This shaft carries a robot's whole arm and swings it through 160°. Take the inner end of its bearing housing as zero, positive toward the arm. Two flanged ball bearings, 30 x 42 x 7, have their inner rings from −1.5 to 5.5 and from 38.5 to 45.5 mm. A gear with a 30 mm bore and a keyway for a 4 mm key sits from −19 to −1.5 mm and must be held endways. At 54 mm the arm's bracket bolts on flat; it has a 21 mm locating bore, 6 mm deep, and four holes for M4 at ±19 by ±6.5 mm. A 4 mm cable runs through the middle, and its plug, 10 mm across the corners, must pass. Peak torque is 17.6 Nm, and the arm held out sideways bends the shaft with about 10 Nm. Build 120 a year.

Stiff seats and a way for the cable settle this shaft, not strength. Even at the keyseat, counted as a 25 mm shaft with an 18 mm bore, 17.6 Nm gives only 8 MPa of shear. The bore passes the 10 mm plug and leaves the lead free to twist.

It is turned from C45 and blackened. The two journals are 30.002 mm; between them the shaft is relieved to 29.84 mm, so the bearing at the arm's end slides freely from one journal to the other. A 33.6 mm shoulder stops that bearing by its inner ring alone.

The gear slides on a 29.97 mm end. A 12 mm keyseat, 2.5 mm deep, takes the torque and leaves 3.5 mm of wall over the bore. A circlip groove at −19 mm closes the stack of gear and bearings.

The arm's end is a flange 52 mm across and 6 mm thick, with four M4 threads. A spigot 3 mm long centres the bracket, so the screws only clamp.

CAD program (CadQuery, mm):

```python
"""Shoulder shaft."""

import cadquery as cq

d, b, inner, lip = 30, 7, 33.8, 1.5  # bearing 6806
length, out, flange_d, flange_t, bore = 44, 54, 52, 6, 18
holes, hole_d = (19, 6.5), 4
face, gap, key = 8, 11, 4
groove, clip = 28.6, 1.5
JOURNAL_PRESS, RELIEF = 0.002, 0.16  # j5 in the inner rings, and thinner between them; shoulder and circlip locate them
nose_d, nose_length = 21, 3  # diameter and length of the spigot that locates the next link on the flange
edge = lead = 0.5

r, under = d / 2, -gap - face
shaft_end = under - clip - 2.5
flange, tip = out - flange_t, out + nose_length
inside = b - lip

# DIN 6885: length, depth in the shaft, and the z of its middle.
key_length, depth = 12, 2.5
middle = under + 1 + key_length / 2

# Steps (diameter, from, to)
steps = [
    (d - 0.03, shaft_end + edge, -lip - 0.8),
    (d + JOURNAL_PRESS, -lip - 0.2, inside),
    (d - RELIEF, inside + 0.5, length - inside - 0.5),
    (d + JOURNAL_PRESS, length - inside, length + lip),
    (inner - 0.2, length + lip, flange),
    (flange_d, flange, out),
    (nose_d - 0.02, out, tip - edge),
]

# Round, with both ends and the bore chamfered: (diameter, z) corners
profile = [
    (steps[0][0] - 2 * edge, shaft_end),
    *[(step_d, z) for step_d, z0, z1 in steps for z in (z0, z1)],
    (steps[-1][0] - 2 * edge, tip),
    (bore + 2 * lead, tip),
    (bore, tip - lead),
    (bore, shaft_end + lead),
    (bore + 2 * lead, shaft_end),
]

shaft = (
    cq.Workplane("XZ")
    .polyline([(corner_d / 2, z) for corner_d, z in profile])
    .close()
    .revolve(360, (0, 0, 0), (0, 1, 0))
)

# DIN 471
circlip_groove = (
    cq.Workplane("XY", origin=(0, 0, under - clip - 0.1))
    .circle(r + 1)
    .circle(groove / 2)
    .extrude(clip + 0.1)
)

key_seat = (
    cq.Workplane("XZ", origin=(0, depth - r, middle))
    .slot2D(key_length, key, 90)
    .extrude(depth + 1)
)

flange_holes = (
    cq.Workplane("XY", origin=(0, 0, flange))
    .rarray(2 * holes[0], 2 * holes[1], 2, 2)
    .circle(hole_d / 2)
    .extrude(flange_t)
)

result = shaft.cut(circlip_groove).cut(key_seat).cut(flange_holes)
```
